Please design the upper bearing of a servo's output shaft. The journal is 5.9 mm across, clear anodised aluminium, greased, and swings up to 110 degrees each way at about 84 rpm. At stall it presses sideways with up to 100 N.

The bearing sits in the moulded plastic top cover. Datum is the cover's ceiling. An O-ring groove, 6.85 mm across, starts 1.3 mm above it and is open downward; the bearing has to close it once the ring is in. A stop pin sweeps 0.08 mm below the ceiling, so nothing may hang down. The cover can be bored up to 8 mm across here. The part goes in from below and stays for life. Free play at the horn matters.

At 100 N on 5.9 × 1.3 mm the pressure is 13 MPa, at low speed and with grease. A plain brass bush carries that, and a ball bearing wouldn't fit in 1.3 mm of height.

The outside is 7.2 mm, larger than the 6.85 mm groove, so the end face forms the groove's floor and keeps the O-ring in. The cover's seat is reamed to 7.16 mm, which gives 0.04 mm of press. The plastic is far softer than brass and takes most of it.

The bore is 5.93 mm, for 0.03 mm of play on the journal. That leaves a wall of 0.63 mm. Face, seat and bore are turned in one chucking, so that they run true to each other.

The full 1.3 mm of height is bearing length, flush with the ceiling. A 0.15 mm chamfer on the upper outer edge leads the bush into its seat.

The model, in OpenSCAD:

```openscad
// Output bush. The output's upper bearing, on the dry side of the seal; the origin is the middle of its underside.

$fn = 96;

BUSH_D = 7.2;
BUSH_L = 1.3;
BUSH_CHAMFER = 0.15;
JOURNAL_PLAY = 0.03;                // on the diameter, in the bush
SPLINE_D = 5.9;

module bush() {
    bore_r = (SPLINE_D + JOURNAL_PLAY) / 2;
    rotate_extrude()
        polygon([
            [bore_r, 0],
            [BUSH_D / 2, 0],
            [BUSH_D / 2, BUSH_L - BUSH_CHAMFER],
            [BUSH_D / 2 - BUSH_CHAMFER, BUSH_L],
            [bore_r, BUSH_L]
        ]);
}

bush();
```
